Two of the four rotors on a 139 g toy quadcopter turn anticlockwise, seen from above. This is their propeller; each kit also holds one spare, so 600,000 a year.

Hover takes 0.34 N from each rotor, and we want about 0.5 N at 5,700 rpm. The drive can give 5.4 mN m at the most.

Heights are from the aircraft's floor, in mm. The propeller drops onto a sleeve that ends at z 46. The sleeve's top is 4.8 across with two flats 3.8 apart, which run down to z 40 and widen by 0.6° a side. One 1.7 mm screw, 5 long with a 3.2 head, holds it and needs 3.8 of thread in the sleeve. The body below reaches z 36, and the next rotor's axis is 156 away, so stay inside a radius of 75 and above z 38. It will strike furniture, and children will bend it.

Blades that hit furniture should bend and spring back, so I use PP and accept that it is soft. A blade kept under steady load would creep; I estimate 3 mm of sag at the tip in the long run.

At 5,700 rpm the torque limit leaves 3.2 W, and a large rotor lifts more for each watt. At 135 mm across, two blades need an estimated 5.1 mN m at 5,700 rpm for 0.45 to 0.5 N, to be tested on moulded samples. The chord is about 21 mm near radius 21 and narrows to about 10 toward the rounded tip. Pitch falls from about 20 to 12 degrees, since the tip moves faster, and the section is cambered for lift.

The hub slips over the sleeve with 0.15 mm of play, and its flats carry the torque. A 1.2 mm floor rests on the sleeve's top, so the screw clamps solid plastic and keeps its 3.8 mm of thread. A recess above takes the screw's head. The hub's underside ends at z 40.2, clear of the body.

CAD program (FreeCAD, mm):

```python
"""Propeller B."""

import FreeCAD as App
import Part
from FreeCAD import Vector
import math

DRAFT = 1
SEAT_DRAFT = 0.6
BIG_CLEAR = 2
SLEEVE_TOP = 46
SLEEVE_D = 5
SLEEVE_FLATS = 3.8
FLATS_Z = 40
PROP_D, HUB_D, HUB_Z, HUB_TOP, HUB_FLOOR, HUB_RECESS = 135, 7.6, 40.2, 49, 1.2, 4.2
LEADING = 4.5  # the straight edge, ahead of the blade's axis
BLADE_ROOT, BLADE_WIDEST, BLADE_TIP, TIP_ROUND = (4, -5.5), (21, -16.5), -5.8, 4.8  # the trailing edge
BLADE_ROWS = [(0, -13, 48, 12, 1.6), (12, -17, 48.5, 19, 1.2), (24, -18.5, 48.6, 20, 1), (45, -14.5, 48.2, 17.5, 0.85), (70, -8.5, 47.8, 12, 0.8)]
BLADE_FRONT, BLADE_EDGE, NOSE_ROUND, CAMBER = 6, 0.65, 0.25, 0.06


def tan(degrees):
    return math.tan(math.radians(degrees))


def peg(d, free, root, draft=DRAFT):
    """A drafted round boss or core pin on the z axis, d across at its free end."""
    wide = d + 2 * abs(root - free) * tan(draft)
    return Part.makeCone(wide / 2, d / 2, abs(root - free), Vector(0, 0, root), Vector(0, 0, free - root))


def flatted(play):
    """The top of the propeller sleeve with its two flats, grown by the play."""
    drive = peg(SLEEVE_D - 0.2 + play, SLEEVE_TOP, FLATS_Z, SEAT_DRAFT)
    top = (SLEEVE_FLATS + play) / 2
    bottom = top + (SLEEVE_TOP - FLATS_Z) * tan(SEAT_DRAFT)
    outline = [(-bottom, FLATS_Z), (bottom, FLATS_Z), (top, SLEEVE_TOP), (-top, SLEEVE_TOP), (-bottom, FLATS_Z)]
    profile = Part.Face(Part.makePolygon([Vector(-SLEEVE_D, y, z) for y, z in outline]))
    return drive.common(profile.extrude(Vector(2 * SLEEVE_D, 0, 0)))


def camber_line(row):
    """Front, middle and rear of a blade's section, as y and z."""
    _, rear, high, pitch, _ = row
    chord = BLADE_FRONT - rear
    return [(BLADE_FRONT, high), (BLADE_FRONT - 0.4 * chord, high - 0.4 * chord * tan(pitch) + CAMBER * chord), (rear, high - chord * tan(pitch))]


def blade():
    """A twisted, cambered blade along +x that lifts when it turns anticlockwise."""
    sections = []
    for row in BLADE_ROWS:
        upper, lower = [[Vector(row[0], y, z + way * thick / 2) for (y, z), thick in zip(camber_line(row), (BLADE_EDGE, row[4], BLADE_EDGE))] for way in (1, -1)]
        sections.append(Part.Wire([
            Part.Arc(upper[0], upper[1], upper[2]).toShape(),
            Part.LineSegment(upper[2], lower[2]).toShape(),
            Part.Arc(lower[2], lower[1], lower[0]).toShape(),
            Part.LineSegment(lower[0], upper[0]).toShape(),
        ]))
    wing = Part.makeLoft(sections, True, False, False, 8)

    outline = [(0.1, -LEADING), BLADE_ROOT, BLADE_WIDEST, (PROP_D / 2, BLADE_TIP), (PROP_D / 2, LEADING), (0.1, LEADING), (0.1, -LEADING)]
    plan = Part.Face(Part.makePolygon([Vector(x, y, HUB_Z - 5) for x, y in outline])).extrude(Vector(0, 0, 20))
    corners = [
        e for e in plan.Edges
        if e.BoundBox.ZLength > 1
        and (e.CenterOfMass.x > PROP_D / 2 - 0.1 or e.CenterOfMass.y < BLADE_WIDEST[1] + 0.1)
    ]
    wing = wing.common(plan.makeFillet(TIP_ROUND, corners))

    front = max(wing.Faces, key=lambda f: f.CenterOfMass.y)
    return wing.makeFillet(NOSE_ROUND, sorted(front.Edges, key=lambda e: e.Length)[-2:])


def make_propeller_b():
    """The anticlockwise hand."""
    wing, waist = blade(), SLEEVE_TOP + 0.5
    propeller = peg(HUB_D, HUB_TOP, waist).fuse(peg(HUB_D - 0.8, HUB_Z, waist, 4))
    propeller = propeller.makeFillet(0.8, [e for e in propeller.Edges if e.CenterOfMass.z > HUB_TOP - 0.01])
    propeller = propeller.multiFuse([wing, wing.rotated(Vector(0, 0, 0), Vector(0, 0, 1), 180)]).removeSplitter()
    propeller = propeller.cut(flatted(0.15))  # the flats carry the torque, so that none comes on the screw
    propeller = propeller.cut(peg(SLEEVE_FLATS, HUB_Z + 1, HUB_Z, 40))
    propeller = propeller.cut(peg(HUB_RECESS, SLEEVE_TOP + HUB_FLOOR, HUB_TOP))
    return propeller.cut(Part.makeCylinder(BIG_CLEAR / 2, HUB_TOP - HUB_Z + 2, Vector(0, 0, HUB_Z - 1)))


result = make_propeller_b()
Part.show(result)
```
